Two of these upright side pieces hold the flight camera in the nose of a small quadcopter, one on each side. They stand between two horizontal plates, each 2 mm thick, which M3 screws draw onto 35 mm standoffs near y = 64, with y measured forward from the craft's middle. Slots 5.05 mm long and 2.1 mm wide await them at y = 48.5 and 63 in the upper plate and at y = 68 in the lower. The camera, 19 mm wide and high, hangs on an M2 screw through each piece at y = 77.5, 22.5 mm above the lower plate, and tilts 0 to 30° by hand. Nose-first bumps are common. Yearly need: 6,000.

The slots ask for a flat piece 2 mm thick, so it is routed from phenolic laminate sheet. The slots leave 0.1 mm of side play, so the sheet must be bought no more than 0.1 mm over its thickness.

Nothing is left for separate screws, so the plates do the clamping. The shoulders are 35.1 mm apart, 0.1 mm more than the standoffs, and the front screws squeeze the piece when they are driven home. Each tab is 5 mm long and 1.7 mm high, which keeps it below the plate's outer face. Small reliefs beside the tabs let the round cutter clear their roots, so the shoulders seat flat.

A 2.2 mm hole takes the camera's screw, whose friction holds the tilt. In front of it the nose runs on about 12 mm in a rounded point beside the camera, to take bumps; a protruding lens or a fully tilted camera still stands out in front. The back is cut away in a long curve and leaves an upper limb for the two top tabs.

The model, in CadQuery:

```python
"""Camera cheek, drawn lying flat: x is the craft's y, and y is the height above the floor, which lies 5 mm under the lower plate's upper face."""

import math

import cadquery as cq

PLATE_T = 2
M2_CLEAR = 2.2
FOOT_H = 5
STANDOFF_L = 35
ARM_Z = FOOT_H
TOP_Z = ARM_Z + STANDOFF_L
CAMERA_PIVOT = (77.5, 27.5)
CHEEK_SQUEEZE = 0.1  # the shoulders are this much further apart than the standoffs are long, so the front screws clamp the cheeks between the plates
CHEEK_BOTTOM, CHEEK_TOP = ARM_Z - CHEEK_SQUEEZE / 2, TOP_Z + CHEEK_SQUEEZE / 2
TOP_TAB_YS, TAB_W, TAB_H = (48.5, 63), 5, 1.7
BOTTOM_TAB_Y = 68
RELIEF_W, RELIEF_DEPTH, RELIEF_R = 2.4, 1.3, 1.1  # lets the cutter clear a tab's root
CHEEK_NOSE = [(81.5, CHEEK_TOP, 14), (91.5, 25.5, 5), (76, 17, 8), (75.5, CHEEK_BOTTOM, 0.5)]
CHEEK_BACK = [(60.5, CHEEK_BOTTOM, 0.5), (64, 13, 12), (62, 24, 20), (56.5, 35, 6), (41.5, 35, 2), (41.5, CHEEK_TOP, 0.8)]


def profile(corners):
    """A closed outline from its corners (x, y, radius); the first corner is sharp."""
    points = [cq.Vector(x, y) for x, y, _ in corners]
    outline = cq.Workplane("XY").moveTo(points[0].x, points[0].y)
    for i in range(1, len(corners)):
        corner, r = points[i], corners[i][2]
        if not r:
            outline = outline.lineTo(corner.x, corner.y)
            continue
        back = (points[i - 1] - corner).normalized()
        ahead = (points[(i + 1) % len(points)] - corner).normalized()
        half_angle = back.getAngle(ahead) / 2
        setback = r / math.tan(half_angle)
        start, end = corner + back * setback, corner + ahead * setback
        middle = corner + (back + ahead).normalized() * (r / math.sin(half_angle) - r)
        outline = outline.lineTo(start.x, start.y).threePointArc((middle.x, middle.y), (end.x, end.y))
    return outline.close()


def symmetric(half):
    return half + [(-x, y, r) for x, y, r in half[::-1] if x]


def tab(y, shoulder, way):
    """Corners of a cheek's tab with its two reliefs; way is 1 on the upper edge and -1 on the lower."""
    half = [(TAB_W / 2 + RELIEF_W, 0, 0), (TAB_W / 2 + RELIEF_W, -RELIEF_DEPTH, RELIEF_R), (TAB_W / 2, -RELIEF_DEPTH, RELIEF_R), (TAB_W / 2, TAB_H, 0.4)]
    return [(y - way * u, shoulder + way * v, r) for u, v, r in symmetric(half)]


top_edge = [corner for y in TOP_TAB_YS for corner in tab(y, CHEEK_TOP, 1)]
cheek = (
    profile([*top_edge, *CHEEK_NOSE, *tab(BOTTOM_TAB_Y, CHEEK_BOTTOM, -1), *CHEEK_BACK])
    .extrude(PLATE_T)
    .faces(">Z")
    .workplane(origin=(*CAMERA_PIVOT, 0))
    .hole(M2_CLEAR)
)

result = cheek
```
